Cargo hangs from a drone's legs on load cells, and this bracket ties one cell to the right rear leg, or after half a turn to the left front one. The leg is a 34.9 mm tube that rises 15° inward and 20° forward; the datum is its axis at the cell's mid-height. A 4 mm cross pin sits 20 mm down the leg, square to it and in the plane of the two rear legs. The cell is a level bar, 12.7 mm square and 80 mm long, pointing forward. Its outer face is 11 mm inboard of the datum, its rear end 38 mm forward. M4 threads for fixing lie 43 and 58 mm forward; the load acts between 98 and 113 mm. A hard landing brings 260 N down there. The cell's ends must not turn in their screw holes, its live end must be stopped before it is overloaded, and the cargo must not fall if it breaks. 48 a year, outdoors.

Screw friction on plastic can't hold the cell's moment, so its fixed end is trapped by shape. One ledge lies under its front part and another over its tail, with 0.25 mm of room. Centred 18 mm apart, they turn 260 N at 44 mm into about 640 N up and 900 N down. On 10 x 6 mm that is 15 MPa on average, which PA12 bears.

Printing suits the slanted leg and the small jaws, at 48 a year. A ring 50 mm long grips the leg with 2.8 mm of wall; it is bonded, and the cross pin passes through it. From it comes a tongue 9 mm thick, which deepens from 20 mm at the cell to about 38 mm at its root. Bending is highest beside the cell's tail: 260 N x 62 mm over 1,080 mm³, or 15 MPa, before twist.

A thinner arm runs on to two jaws round the cell's live end, 1.4 mm below it and 0.6 mm above. They limit its travel, and catch it if it breaks.

The model, in CadQuery:

```python
"""Hanger."""

import cadquery as cq
from math import cos, radians, sin, tan

CLEAR = {3: 3.4, 4: 4.5, 5: 5.5, 6: 6.6, 8: 9.0}
SPRING_PIN_WAY = 4.4
SKID_X = 467
SKID_Z = 30
LEG_Y = 420
LEG_LEAN, LEG_SPLAY = 15, 20
LEG_D = 34.925
HANGER_PIN = 334
RAIL_Z = 352.5
RAIL_SIDE = 15.875
RAIL_X = 349
CELL_Y, CELL_SIZE, CELL_LIVE, CELL_FIXED = 225, (12.7, 80, 12.7), (190, 205), (245, 260)
HANGER_T, HANGER_AT, HANGER_D, CELL_STOP_GAP = 9, (328, 378), 41, (1.4, 0.6)  # the jaws' gaps: under the cell, and over it
CELL_LEDGE, LEDGE_PLAY = (10, 6, 8), 0.25  # along the cell, across it, and thick at its root; the cell's room between the ledges
HANGER_ROOT = ((297, 16), (308, -24))  # the tongue's upper and lower corner in the ring: y, and height over the rail

LEG_WAY_UP = cq.Vector(-tan(radians(LEG_LEAN)), -tan(radians(LEG_SPLAY)), 1).normalized()


def leg_axis(x, y):
    """Foot and direction of the leg at the corner with these signs."""
    return cq.Vector(x * SKID_X, y * LEG_Y, SKID_Z), cq.Vector(x * LEG_WAY_UP.x, y * LEG_WAY_UP.y, LEG_WAY_UP.z)


def leg_normal(y):
    """Square to both legs of the front or the rear pair, toward the middle."""
    return cq.Vector(0, -y * cos(radians(LEG_SPLAY)), -sin(radians(LEG_SPLAY)))


def leg_place(x, y):
    foot, way = leg_axis(x, y)
    return cq.Plane(origin=foot, xDir=leg_normal(y).cross(way), normal=way)


CELL_X = RAIL_X + RAIL_SIDE / 2
HANGER_X = CELL_X + CELL_SIZE[0]


def make_hanger():
    """For the right rear leg, in place: a ring that is pinned on the leg, a tongue for the load cell whose whole root lies on the ring, and two jaws that stop the cell's live end and would catch it if it broke.
    The cell is screwed on while it is pressed down, its fixed end on one ledge and its tail under another, so that it can't turn in the screws' holes.
    Drawn in the drone's own axes: x outward on this leg's side, y aft, z up. The brief's datum lies at x 380.6, y 302.6 and z 352.5, which is RAIL_Z, the cell's mid-height."""
    leg = leg_place(1, 1)
    piece = cq.Workplane(leg).workplane(offset=HANGER_AT[0]).circle(HANGER_D / 2).extrude(HANGER_AT[1] - HANGER_AT[0])

    near = CELL_FIXED[0] - 8
    tongue = (
        cq.Workplane("YZ", origin=(HANGER_X, 0, RAIL_Z))
        .polyline([(near, -11), (near, 9), *HANGER_ROOT])
        .close()
        .extrude(HANGER_T)
        .edges("|X and <Y")
        .fillet(4)
    )
    piece = piece.union(tongue)

    tip, half = CELL_LIVE[0] + 5, CELL_SIZE[2] / 2
    piece = piece.union(
        cq.Workplane(origin=(HANGER_X, tip, RAIL_Z - 12)).box(HANGER_T - 4, near + 5 - tip, 21, centered=False)
    )
    for low, high in ((-12, -half - CELL_STOP_GAP[0]), (half + CELL_STOP_GAP[1], 9)):
        jaw = cq.Workplane(origin=(HANGER_X - CELL_SIZE[0] + 2, tip, RAIL_Z + low)).box(
            CELL_SIZE[0] - 2, 18, high - low, centered=False
        )
        piece = piece.union(jaw)

    length, reach, root = CELL_LEDGE
    for s, y, seat in ((-1, near, half), (1, CELL_Y + CELL_SIZE[1] / 2 - length, half + LEDGE_PLAY)):
        ledge = [(-reach, 0), (HANGER_T, 0), (HANGER_T, root / 2), (0, root), (-reach, root / 2)]
        piece = piece.union(
            cq.Workplane("XZ", origin=(HANGER_X, y, RAIL_Z))
            .polyline([(u, s * (seat + v)) for u, v in ledge])
            .close()
            .extrude(-length)
        )

    bore = cq.Workplane(leg).workplane(offset=HANGER_AT[1] + 30).circle((LEG_D + 0.4) / 2).extrude(-100)
    pin = (
        cq.Workplane(leg)
        .transformed(offset=(0, 0, HANGER_PIN), rotate=(0, 90, 0))
        .circle(SPRING_PIN_WAY / 2)
        .extrude(100, both=True)
    )
    screws = (
        cq.Workplane("YZ", origin=(HANGER_X, 0, RAIL_Z))
        .pushPoints([(y, 0) for y in CELL_FIXED])
        .circle(CLEAR[4] / 2)
        .extrude(HANGER_T)
    )
    return piece.cut(bore).cut(pin).cut(screws)


result = make_hanger()
```
